A hub motor's fixed axle is held by a bent steel upright. The upright's web is only 5 mm thick, so the axle needs a stronger seat on it.

- The axle is 24 mm in diameter, with two level flats 19 mm apart. A 50 mm shoulder bears on the seat's outer side.
- On the inner side an M16 nut pulls on a 40 mm washer, which reaches the seat through a 42 mm hole in the web. The flats end 1 mm before the washer.
- The web's flat outer face is 60 mm wide between its bends.
- Torque on the axle, either way: 87 N m when the robot turns on soft soil, and 130 N m at most if the wheel jams. Only in a jam may the nut's grip help.
- Outdoors; 12 needed in a year.

The flats decide the thickness. Each turns half of the axle's 87 N m into a push on half its 14.7 mm width, about 8.9 kN at 4.9 mm from the centre. In the bare 5 mm web the edge pressure would be near 490 MPa, twice the yield of S235. A 12 mm plate bears over 11 mm, and the pressure falls to about 221 MPa. In a jam the flats alone would see 330, so there the nut's grip has to help. These pressures are for flats without play. The hole's 0.2 mm lets the axle turn 0.8° if the nut doesn't hold it, and then only the edges of its flats touch. There the plate yields and beds in by about 0.065 mm, and the axle turns on to 1.3°, until a strip 2.9 mm wide on each flat carries the 87 N m at 235 MPa.

The plate is 56 × 70 mm. Its width leaves 2 mm of flat web on each side for the weld, and still covers the 50 mm shoulder.

Laser cutting makes the outline and the flatted hole together, with 0.2 mm of play on the axle. Mild steel welds well to the upright. Paint is kept off the seats of shoulder and washer, where it would creep and loosen the nut.

The model, in build123d:

```python
"""Axle pad."""

import math
from build123d import *

def swung(point, angle, at=(0, 0)):
    c, s = math.cos(math.radians(angle)), math.sin(math.radians(angle))
    return (at[0] + point[0] * c - point[1] * s, at[1] + point[0] * s + point[1] * c)


def bearing_to(a, b):
    return math.degrees(math.atan2(b[1] - a[1], b[0] - a[0]))


AXLE_D = 24
AXLE_FLATS = 19
AXLE_PAD = 12


def slab(face, z0, z1, plane=Plane.XY, mode=Mode.ADD):
    return extrude(plane.offset(z0) * face, amount=z1 - z0, dir=plane.z_dir, mode=mode)


def outline(points):
    area = sum(a[0] * b[1] - b[0] * a[1] for a, b in zip(points, [*points[1:], points[0]]))
    return Face(Wire.make_polygon(points if area > 0 else points[::-1]))


def hull(circles, inset=0):
    """The outline round circles (x, y, radius) that are listed anticlockwise."""
    circles = [(x, y, r - inset) for x, y, r in circles]
    pairs = list(zip(circles, circles[1:] + circles[:1]))
    normals = [bearing_to(a, b) - math.degrees(math.acos((a[2] - b[2]) / math.dist(a[:2], b[:2]))) for a, b in pairs]
    edges = []
    for (a, b), n, m in zip(pairs, normals, normals[1:] + normals[:1]):
        edges.append(Edge.make_line(swung((a[2], 0), n, a), swung((b[2], 0), n, b)))
        edges.append(Edge.make_three_point_arc(*(swung((b[2], 0), n + (m - n) % 360 * f, b) for f in (0, 0.5, 1))))
    return Face(Wire(edges))


def rounded(w, h, r, at=(0, 0)):
    x, y = w / 2 - r, h / 2 - r
    return hull([(at[0] + i * x, at[1] + j * y, r) for i, j in ((1, 1), (-1, 1), (-1, -1), (1, -1))])


def disc(d, at=(0, 0)):
    return Pos(*at) * Face(Wire.make_circle(d / 2))


def axle_section(play):
    return disc(AXLE_D + play) & outline([(-AXLE_D, -AXLE_FLATS / 2 - play / 2), (AXLE_D, -AXLE_FLATS / 2 - play / 2), (AXLE_D, AXLE_FLATS / 2 + play / 2), (-AXLE_D, AXLE_FLATS / 2 + play / 2)])


with BuildPart() as pad:
    slab(rounded(56, 70, 6), 0, AXLE_PAD)
    slab(axle_section(0.2), 0, AXLE_PAD, mode=Mode.SUBTRACT)

result = pad.part
```
